If a limit switch fails, the lifting screw of a tilt drive must not run out of its nut. Design the end stop on the screw's tail.

- Screw: 20 mm in diameter, does not turn; its flat end has an M10 thread 22 mm deep. An M10 x 25 bolt with a 16 mm hexagon head is provided.
- Nut: turns against the stop. Its end face is a ring from 20 to 24.8 mm in diameter, with a key that reaches a radius of 15.5 mm. It sits in a shaft with a 25 mm bore.
- Housing: the stop has to pass a 36 mm bore.
- Load: about 20 kN along the screw when the motor stalls.
- It is removed whenever the drive comes off the screw.
- 40 a year.

A thick washer under the bolt does this job and comes off with one spanner.

Its diameter is 32 mm. That covers the nut's whole face and its key, cannot be drawn into the 25 mm shaft, and passes the 36 mm bore with 2 mm to spare all round. The hole is 11 mm, for the M10 bolt.

Thickness follows from the stall. The nut pushes at a radius of about 11 mm while the bolt's head holds at about 7, so 20 kN bends the ring. At 10 mm thick that is roughly 140 MPa at the hole's edge, inside what S235 bears; at 5 mm it would be four times as much, and the ring would dish. With 10 mm used up, the bolt still has 15 mm of thread in the screw.

The screw's thread is right-handed, so the nut meets the stop turning the way that undoes the bolt, and friction drags the ring along. Tightening alone may not hold the bolt: it is also locked with medium-strength anaerobic compound, which still yields to the spanner and is renewed each time the stop is refitted.

The ring is laser cut from plate, tumbled to take off the burr where the nut lands, and zinc plated.

The part in FreeCAD (millimetres):

```python
"""Screw stop."""

import FreeCAD as App
import Part
from FreeCAD import Vector

CLEAR = {3: 3.4, 4: 4.5, 5: 5.5, 6: 6.6, 8: 9, 10: 11}
stop_d, stop_t = 32, 10

outside = stop_d
bore = CLEAR[10]
length = stop_t

piece = Part.makeCylinder(outside / 2, length)
piece = piece.cut(Part.makeCylinder(bore / 2, length))

result = piece
Part.show(result)
```
